Two heavy roller chains drive the pallet lift on the outside of the tower, where people walk past. Please design the face of their guard; a separate rim will follow your outline and close the sides.

Measure from the lift shaft's axis along the line to the motor shaft, 777.5 mm away. The chains sweep a radius of 141 mm round each shaft. The shaft's end stands 105 mm off the tower's panel. Two pillars, 115 mm long with M6 threads, stand on the centre line at 220 and 480.

The motor sits on a plate with its own piece of guard. That plate's front edge is square to the line, 592.5 mm from the lift shaft, and moves 18 mm either way when the chains are tensioned. No gap that takes a finger may open there. Loads are its own weight and a leaning hand. One per machine, 20 a year.

The motor's plate moves, so a fixed cover would either block it or leave a gap. This one slides after it: two slots of 6.6 mm with 36 mm of travel lie along the chain line over the pillars, which matches the full ±18 mm. The fitter tensions the chains, pushes the cover up and tightens two screws.

The outline is a half circle of 195 mm radius round the lift shaft, continued by a straight part 390 wide. It leaves about 50 mm round the chains inside the rim. The straight end stops at 590, so it meets the motor's plate with 2.5 mm to spare.

Sheet of 1.9 mm S235 is enough for a leaning hand once the rim is welded on, and keeps the face near 4.3 kg. The rim, 3 mm thick and 110 mm deep, comes off with it and adds about 4.6 kg, so the fitter lifts about 9 kg, which one person can still manage. The face is flat, so the laser makes it complete. Paint follows welding.

CAD program (FreeCAD, mm):

```python
"""Drive chain cover."""

import FreeCAD as App
import Part
from FreeCAD import Vector

T2 = 1.9
CLEAR = {4: 4.5, 5: 5.5, 6: 6.6, 8: 9, 10: 11, 12: 13.5, 14: 15.5, 16: 17.5, 20: 22}


FRONT_Y = -1720
POST_D = 500
UPRIGHT_D = 100
UPRIGHT_Y = 670
SHAFT_Z = 2480
PILLOW_H = 79.4
PILLOW_PAD = 25
PACKER = 12
SHAFT_Y = (FRONT_Y + POST_D + PILLOW_PAD + PILLOW_H, UPRIGHT_Y + UPRIGHT_D / 2 + PILLOW_PAD + PACKER + PILLOW_H)
LIFT_MOTOR_Y = SHAFT_Y[1] + 713
LIFT_MOTOR_Z = 2170
DRIVE_CHAIN = Vector(0, LIFT_MOTOR_Y - SHAFT_Y[1], LIFT_MOTOR_Z - SHAFT_Z)
COVER_R = 195
COVER_PILLARS = (220, 480)
MOTOR_RIM = 185
CHAIN_TAKE_UP = 36
COVER_LENGTH = round(DRIVE_CHAIN.Length) - MOTOR_RIM - 2


def slots(centres, d, travel, depth):
    """Slots through a plate that lies on the plane; the screws' centres move by travel."""
    r, half = d / 2, travel / 2
    a, b = Vector(-half, -r, 0), Vector(half, -r, 0)
    c, e = Vector(half, r, 0), Vector(-half, r, 0)
    outline = Part.Wire([
        Part.LineSegment(a, b).toShape(),
        Part.Arc(b, Vector(half + r, 0, 0), c).toShape(),
        Part.LineSegment(c, e).toShape(),
        Part.Arc(e, Vector(-half - r, 0, 0), a).toShape(),
    ])
    slot = Part.Face(outline).extrude(Vector(0, 0, depth))
    return [slot.translated(centre) for centre in centres]


def make_drive_chain_cover():
    """It slides in its slots up to the motor's plate, wherever that is set."""
    a, b = Vector(0, -COVER_R, 0), Vector(COVER_LENGTH, -COVER_R, 0)
    c, d = Vector(COVER_LENGTH, COVER_R, 0), Vector(0, COVER_R, 0)
    outline = Part.Wire([
        Part.LineSegment(a, b).toShape(),
        Part.LineSegment(b, c).toShape(),
        Part.LineSegment(c, d).toShape(),
        Part.Arc(d, Vector(-COVER_R, 0, 0), a).toShape(),
    ])
    cover = Part.Face(outline).extrude(Vector(0, 0, T2))
    return cover.cut(slots([Vector(x, 0, 0) for x in COVER_PILLARS], CLEAR[6], CHAIN_TAKE_UP, T2))


result = make_drive_chain_cover()
Part.show(result)
```
